The suction socket of a prosthetic leg has an air valve in its wall, and this part is the fixed body that carries it and seals the wall. From the shell's outer face inward lie the shell to 3.5 mm, a silicone washer to 5.2, the flexible liner to 7.2 and a second washer to 8.9 mm; shell and liner have 24.25 mm holes, and the washers are 30 mm across when free. Outside, a ring nut with an M24 × 1 thread, 5.5 mm high, pulls the stack together. A removable cap with an M18 × 1 stem closes the body 6 mm outside the shell; the stem reaches 8 mm in from there, and under the cap's head is a 1.5 mm O-ring in a groove 16.6 mm across and 2.1 mm wide. It touches sweat and skin; 1,000 a year.

The body is put in from inside the socket, so it has a flange there and a thread outside. I turn it from acetal bar, which doesn't corrode in sweat and lets the cap's thread run smoothly without grease.

The flange is 31 mm across and 2 mm thick. Inside its chamfer a flat face 29.6 mm across covers nearly all of the 30 mm washer and bears at 8.9 mm when each washer is at its squeezed 1.7 mm. No shoulder sets this: the washers are 2 mm thick when free, so the ring nut is turned 0.6 of a turn past first touch. The body's end then stands 0.5 mm out of the nut.

The barrel is plain where it passes the liner and threaded M24 × 1 from 2.5 mm inside the shell's face to the outer end. The cap's M18 × 1 thread lies within it. At the two thread reliefs, which share one level, 2.15 mm of wall remains.

At the mouth a 19 mm counterbore receives the O-ring: 1.2 mm of gap for a 1.5 mm cord is 20% squeeze. The O-ring stands 19.6 mm across in its groove, so the mouth has a 0.4 mm chamfer, which opens to 19.8 mm. The 0.2 mm of the bore's other edges would open to only 19.4 mm, and the edge could nick the O-ring each time the cap goes in. Below the cap's stem the bore narrows to 14 mm, wide enough for air to leave freely.

The part in FreeCAD (millimetres):

```python
"""Valve seat. z = 0 is the shell's outer face and z points outward, so places inside the wall are negative."""

import math
import FreeCAD as App
import Part
from FreeCAD import Vector


def steps(start, *lands, edge=0.4, inside=False):
    """A turned profile [(diameter, z)] from lands (diameter, up to z), with its sharp corners chamfered."""
    out, points = (-1 if inside else 1), []
    for k, (d, end) in enumerate(lands):
        before = out * (d - lands[k - 1][0]) / 2 if k else edge
        after = out * (d - lands[k + 1][0]) / 2 if k + 1 < len(lands) else edge
        a, b = (min(edge, max(rise, 0)) for rise in (before, after))
        points += [(d - 2 * out * a, start), (d, start + a), (d, end - b), (d - 2 * out * b, end)]
        start = end
    return [p for k, p in enumerate(points) if not k or math.dist(p, points[k - 1]) > 1e-6]


RELIEF_W, RELIEF_DEEP = 1.5, 1.4  # thread reliefs: width, and depth on the diameter
SOCKET_WALL = 3.5
INNER_WALL = 2
VALVE_WALL, VALVE_FLANGE, VALVE_THREAD, VALVE_CAP_THREAD, VALVE_RING_H = 4, 31, 24, 18, 6
VALVE_SEAL_SET = 1.7
CAP_SEAL_W = 2.1
CAP_SEAL_LEAD = 0.4  # chamfer at the mouth, which opens wider than the cap's O-ring
VALVE_SEALS = [SOCKET_WALL + VALVE_SEAL_SET / 2 + k * (VALVE_SEAL_SET + INNER_WALL) for k in (0, 1)]  # depths of the washers' middles under the shell's outer face
VALVE_DEEP = VALVE_SEALS[1] + VALVE_SEAL_SET / 2
VALVE_SEAT_OUT = steps(-VALVE_DEEP - 2, (VALVE_FLANGE, -VALVE_DEEP), (VALVE_THREAD, VALVE_RING_H), edge=0.7)
VALVE_SEAT_IN = [*steps(-VALVE_DEEP - 2, (14, -VALVE_WALL), (VALVE_CAP_THREAD, VALVE_RING_H - CAP_SEAL_W), (VALVE_CAP_THREAD + 1, VALVE_RING_H), edge=0.2, inside=True)[:-2],
                 (VALVE_CAP_THREAD + 1, VALVE_RING_H - CAP_SEAL_LEAD), (VALVE_CAP_THREAD + 1 + 2 * CAP_SEAL_LEAD, VALVE_RING_H)]
VALVE_SEAT_RECESSES = [(VALVE_CAP_THREAD + 0.3, -VALVE_WALL, RELIEF_W - VALVE_WALL)]
VALVE_SEAT_GROOVES = [(VALVE_THREAD - RELIEF_DEEP, -VALVE_WALL, RELIEF_W - VALVE_WALL)]


def turned(outside, inside, grooves=(), recesses=()):
    """Revolves two profiles about z, and cuts grooves outside and recesses inside, each (diameter, from, to)."""
    points = [Vector(d / 2, 0, z) for d, z in outside + inside[::-1]]
    profile = Part.Face(Part.makePolygon(points + points[:1]))
    body = profile.revolve(Vector(0, 0, 0), Vector(0, 0, 1), 360)
    for d, start, end in grooves:
        ring = Part.makeCylinder(d, end - start, Vector(0, 0, start))
        body = body.cut(ring.cut(Part.makeCylinder(d / 2, end - start, Vector(0, 0, start))))
    for d, start, end in recesses:
        body = body.cut(Part.makeCylinder(d / 2, end - start, Vector(0, 0, start)))
    return body.removeSplitter()


result = turned(VALVE_SEAT_OUT, VALVE_SEAT_IN, VALVE_SEAT_GROOVES, VALVE_SEAT_RECESSES)
Part.show(result)
```
